The head of a glass manipulator swings ±90° about an upright 50 mm pin. Two horizontal plates hold the pin, and this is the lower one.

- Datum: the pin's axis, x toward the pane.
- The two plates' middles are 171 mm apart. The pane and head put 4.6 kN·m on the pair.
- Two upright cheeks join the plates from x 165 to x 218. Their outer faces are 107 mm apart.
- Fixed structure, 118 mm wide and centred on the axis, stands 63 mm behind it and must be cleared through the whole swing.
- An M12 × 1 sensor screws in at x 88.
- A tilt switch hangs underneath on two M6 screws at x 140, y ±38.
- 150 a year, outdoors.

The moment splits into a pair of forces, 4.6 / 0.171 = 27 kN on each plate. In 19.05 mm S355 the pin bears at 27,000 / (50 × 19.05) = 28 MPa, and the steel beside the bore sees about the same. That leaves room for shocks.

The plate is rounded to 55 mm about the pin and widens to 60 mm a side at the front. Swung a quarter turn, it still clears the fixed structure by more than 6 mm. The width there leaves a ledge outside each cheek for the weld, 5.4 mm at the cheek's rear end and 6.5 mm at the front.

It is laser-cut. The pin's bore is finished in line with the upper plate's after welding, because the pin must pass through both. The sensor and the tilt switch thread straight into the plate, so neither needs a bracket.

The model, in CadQuery:

```python
"""Yoke bottom. The pin's axis stands at x = 150, y = 0, and the underside lies on z = 0."""

import math
import cadquery as cq


def polar(radius, degrees, centre=(0, 0)):
    return centre[0] + radius * math.cos(math.radians(degrees)), centre[1] + radius * math.sin(math.radians(degrees))


T19 = 19.05
SWING_X = 150
YOKE_ROUND = 55
YOKE_HALF = 60
YOKE_FRONT = 368
YOKE_T = T19  # its plates
SWING_PIN_D = 50
SWING_SWITCH_R = 88
PLUMB_X = 290
PLUMB_SCREWS = [(0, -38), (0, 38)]
CORNER_R = 8


def make_yoke_bottom():
    pin = (SWING_X, 0)
    lower = (YOKE_FRONT - CORNER_R, CORNER_R - YOKE_HALF)
    upper = (YOKE_FRONT - CORNER_R, YOKE_HALF - CORNER_R)
    # direction from each centre to where the taut upper side touches its circle
    touch = math.degrees(
        math.atan2(upper[1] - pin[1], upper[0] - pin[0])
        + math.acos((YOKE_ROUND - CORNER_R) / math.dist(pin, upper))
    )
    return (
        cq.Workplane("XY")
        .moveTo(*polar(YOKE_ROUND, -touch, pin))
        .lineTo(*polar(CORNER_R, -touch, lower))
        .threePointArc(polar(CORNER_R, -touch / 2, lower), polar(CORNER_R, 0, lower))
        .lineTo(*polar(CORNER_R, 0, upper))
        .threePointArc(polar(CORNER_R, touch / 2, upper), polar(CORNER_R, touch, upper))
        .lineTo(*polar(YOKE_ROUND, touch, pin))
        .threePointArc((SWING_X - YOKE_ROUND, 0), polar(YOKE_ROUND, -touch, pin))
        .close()
        .extrude(YOKE_T)
        .faces(">Z")
        .workplane(origin=(0, 0, 0))
        .pushPoints([pin])
        .hole(SWING_PIN_D)
        .pushPoints([(SWING_X + SWING_SWITCH_R, 0)])
        .hole(12)
        .pushPoints([(PLUMB_X + dx, dy) for dx, dy in PLUMB_SCREWS])
        .hole(6)
    )


result = make_yoke_bottom()
```
